- Bottom plate of a welded equipment column that carries a robot arm. It stands on a steel deck. Indoors; 10 a year.
- Datum: the arm's vertical axis at the deck's top; x to the right, y to the front.
- Deck: M12 threads at x ±265, y −260, −40 and 180.
- Four posts, 76.1 mm tube, are welded on at x ±284, y −355 and 275.
- Two rack rails, 20 × 6, at x ±236, y −358, and two angles covering x 196 to 246 on each side are welded on too.
- Panels lie against it at x ±305 and y 296. Each has four M5 screws, 6 mm above the deck, at ±70 and ±200 from its middle (y −40 or x 0). The rear is open.
- Keep free on the deck: x ±200, y −270 to 230, for an air unit and a cable hole.
- An M6 earth screw at x 170, y 266.
- Load: 2.7 kN m twist, 1.6 kN m tilt.

The loads are small for a plate this size. A tilt of 1.6 kN m to the front, across pairs of screws 440 mm apart, puts about 1.8 kN on each M12. The panel screws set the thickness: they enter the cut edge, and 12 mm leaves 3.5 mm of steel on either side of an M5 thread.

I laser cut it from S235, which welds readily to the posts. The outline is a 610 × 672 rectangle, so the panels lie flat on its edges. At each corner a round lobe of 40 mm radius reaches under the whole tube, which would otherwise overhang by 17 mm. A 420 × 520 window keeps the deck's equipment free and leaves side strips 95 mm wide for the M12 holes.

The rear edge gets no threads because nothing closes that side. The earth thread goes right through the front strip. The outer cut edges are brushed to 0.3 mm, since hands meet them.

The model, in CadQuery:

```python
"""Column foot. z counts from the floor, and the deck's top is z = 185."""

import cadquery as cq

EDGE_BREAK = 0.3  # on the cut edges of sheet and plate that is too large to tumble
PITCH = {5: 0.8}
CLEARANCE = {12: 13.5}

PROFILE = 90
PALLET_T = 20
CUSHION_H = 50
DECK_T = 25
FRAME_Z = CUSHION_H + PALLET_T
DECK_UNDER = FRAME_Z + PROFILE
DECK_Z = DECK_UNDER + DECK_T
COLUMN_EARTH = (170, 266)
POST_TUBE = (76.1, 10)
POST_X = 284
POST_YS = (-355, 275)
COLUMN_Y = sum(POST_YS) / 2
COLUMN_FOOT_T = 12
PANEL_SET = 21
POSTS = [(side * POST_X, y) for side in (-1, 1) for y in POST_YS]
COLUMN_SIZE = (2 * (POST_X + PANEL_SET), POST_YS[1] - POST_YS[0] + 2 * PANEL_SET)
COLUMN_SCREWS = [(side * 265, COLUMN_Y + y) for side in (-1, 1) for y in (-220, 0, 220)]
PANEL_SCREWS = (-200, -70, 70, 200)
PANEL_SCREW_Z = DECK_Z + COLUMN_FOOT_T / 2
COLUMN_SIDES = {
    "right": cq.Plane((COLUMN_SIZE[0] / 2, COLUMN_Y, PANEL_SCREW_Z), (0, 1, 0), (1, 0, 0)),
    "left": cq.Plane((-COLUMN_SIZE[0] / 2, COLUMN_Y, PANEL_SCREW_Z), (0, -1, 0), (-1, 0, 0)),
    "front": cq.Plane((0, POST_YS[1] + PANEL_SET, PANEL_SCREW_Z), (-1, 0, 0), (0, 1, 0)),
}


def make_column_foot():
    deck = cq.Workplane("XY", origin=(0, 0, DECK_Z))
    top = cq.Workplane("XY", origin=(0, 0, DECK_Z + COLUMN_FOOT_T))

    posts = deck.pushPoints(POSTS).circle(POST_TUBE[0] / 2 + 2).extrude(COLUMN_FOOT_T)
    foot = (
        deck.center(0, COLUMN_Y)
        .rect(*COLUMN_SIZE)
        .extrude(COLUMN_FOOT_T)
        .union(posts)
        .faces("<Z or >Z")
        .edges()
        .chamfer(EDGE_BREAK)
    )

    window = (
        deck.center(0, -20)
        .rect(420, 520)
        .extrude(COLUMN_FOOT_T)
        .edges("|Z")
        .fillet(30)
    )
    foot = foot.cut(window)

    foot = foot.copyWorkplane(top).pushPoints(COLUMN_SCREWS).hole(CLEARANCE[12])
    foot = foot.copyWorkplane(top).pushPoints([COLUMN_EARTH]).hole(6)

    # M5 threads, 10 long, with the tap drill 2 deeper
    for side in COLUMN_SIDES.values():
        foot = (
            foot.copyWorkplane(cq.Workplane(side))
            .pushPoints([(u, 0) for u in PANEL_SCREWS])
            .cboreHole(5 - PITCH[5], 5, 10, 12)
        )
    return foot


result = make_column_foot()
```
